Design the short strip that joins the middle of an open wooden coaster to the middle of each frame side.

All distances are from the coaster's centre. Two braces, 3.7 mm thick, cross there at 90 degrees, and their faces meet in a right-angled notch whose bottom is 2.6 mm out. The frame side has a flat inner face 41 mm out, square to the strip. Frame and braces are 8.5 mm deep, and the strip must be flush with both, above and below. Slim wedges are later pressed into the 45 degree corners between strip and brace, so its flanks must be straight.

A 20 N teapot may stand on it while the coaster lies on a table. It is wetted and wiped. Four go into each coaster, 12,000 a year.

Between the notch and the frame there is 41 - 2.6 = 38.4 mm, and that is the strip's length. The inner end is a right-angled point that fills the notch and touches both braces, which centres the strip without a jig. The outer end is cut square and butts on the frame. Both ends are glued.

I use walnut with the grain along the strip, 3.7 mm thick like the braces, so that both come from the same planed stock. The full 8.5 mm depth takes the teapot's weight straight down to the table. The flanks are plain and parallel.

Four are routed from one stick in one loading, which is one coaster's worth. The piece is the same either way up, so it cannot be put in wrongly.

The part in CadQuery (millimetres):

```python
"""Cross arm. Pointed between the diagonals, square against the rail.

The origin is the tip of the point at mid-depth, 2.6 mm out from the coaster's centre; x runs out to the rail.
"""

from math import sqrt
import cadquery as cq

SIDE = 100
DEPTH = 8.5  # of rails and strips alike
RAIL_W = 9
RIB_T = 3.7  # diagonals and cross arms
HALF = RIB_T / 2
INNER = SIDE / 2 - RAIL_W  # centre to rail
CROTCH = HALF * sqrt(2)  # centre to the corner between the diagonals
ARM_L = INNER - CROTCH

result = (
    cq.Workplane("XY")
    .polyline([(0, 0), (HALF, -HALF), (ARM_L, -HALF), (ARM_L, HALF), (HALF, HALF)])
    .close()
    .extrude(DEPTH / 2, both=True)
)
```
